A drone's on-off switch sits behind a 1.6 mm wall that leans outward by 4° toward the top, and a finger has to work it from outside through an opening of 9.4 x 8.6 mm, centred 87.3 mm above the floor, where the wall's outer face is 42 mm from the centre line. Design the piece between finger and switch: it slides horizontally by 0.9 mm to a separate stop, carries a bought rubber bumper 3 mm across and 1.5 mm long, and meets the switch's plunger 37.5 mm from the centre line and 88 mm up after 0.25 mm of free travel. A foam spring behind pushes it outward, it must not fall out, and 20,000 a year go outdoors.

The piece needs to be captive without a fastener, so it gets a flange of 11.6 x 10 x 1 mm behind the opening. The flange overlaps the opening by 1.1 mm at the sides, 0.8 mm above and 0.6 mm below, and the foam keeps it against the wall.

The face is 8.9 x 8.1 mm, which leaves 0.25 mm all round for sliding. It stands 0.3 mm proud, enough to find by touch, and its edge is rounded by 0.25 mm.

Face and flange follow the wall's lean, but the travel is horizontal. A small round seat on the flange's back is therefore square to the travel, so that the bumper meets the plunger straight.

Moulded in PC-ABS, it parts through the flange, which also takes the gate out of sight.

CAD program (CadQuery, mm):

```python
"""Button."""

from math import cos, radians, sin, tan
import cadquery as cq

WAIST_LOW = 68.5
WAIST_HALF = 40.7
WAIST_LEAN = 4
WAIST_WALL = 1.6
BUTTON_SIZE = (8.9, 8.1)
BUTTON_Z = 87.3
BUTTON_PROUD = 0.3
BUTTON_FLANGE, BUTTON_IDLE = (11.6, 10, 1), 0.25  # it travels idly before it meets the switch
BUTTON_TIP = (3, 2.5, 1.5)
POWER_BOARD = (30, 32, 89.7, 1.6)
SWITCH_SIZE = (4.5, 2.6, 3.3)
SWITCH_AT = 35.4
SWITCH_TIP, SWITCH_Z = SWITCH_AT + 2.1, POWER_BOARD[2] - SWITCH_SIZE[2] / 2


def front_face(z):
    """The leaning outside of the front waist wall, with its origin at height z."""
    lean = radians(WAIST_LEAN)
    y = -WAIST_HALF - (z - WAIST_LOW) * tan(lean)
    return cq.Workplane(cq.Plane((0, y, z), (1, 0, 0), (0, -cos(lean), -sin(lean))))


def leaning_plate(face, width, height, radius, depth):
    """A rounded rectangle on a leaning face, extruded straight along +y."""
    outline = face.rect(width, height).val()
    outline = outline.fillet2D(radius, outline.Vertices())
    return cq.Workplane(obj=cq.Solid.extrudeLinear(outline, [], cq.Vector(0, depth, 0)))


def make_button():
    face = front_face(BUTTON_Z)
    button = (
        leaning_plate(face, *BUTTON_SIZE, 1.45, BUTTON_PROUD + WAIST_WALL + BUTTON_FLANGE[2] / 2)
        .translate((0, -BUTTON_PROUD, 0))
        .faces("<Y")
        .edges()
        .fillet(0.25)
    )
    flange = leaning_plate(
        face.workplane(offset=-WAIST_WALL), *BUTTON_FLANGE[:2], 0.8, BUTTON_FLANGE[2]
    )
    # seat for the bumper
    seat = (
        cq.Workplane("XZ", origin=(0, -SWITCH_TIP - BUTTON_IDLE - BUTTON_TIP[2], SWITCH_Z))
        .circle((BUTTON_TIP[0] + 0.2) / 2)
        .extrude(0.6)
    )
    return button.union(flange).union(seat)


result = make_button()
```
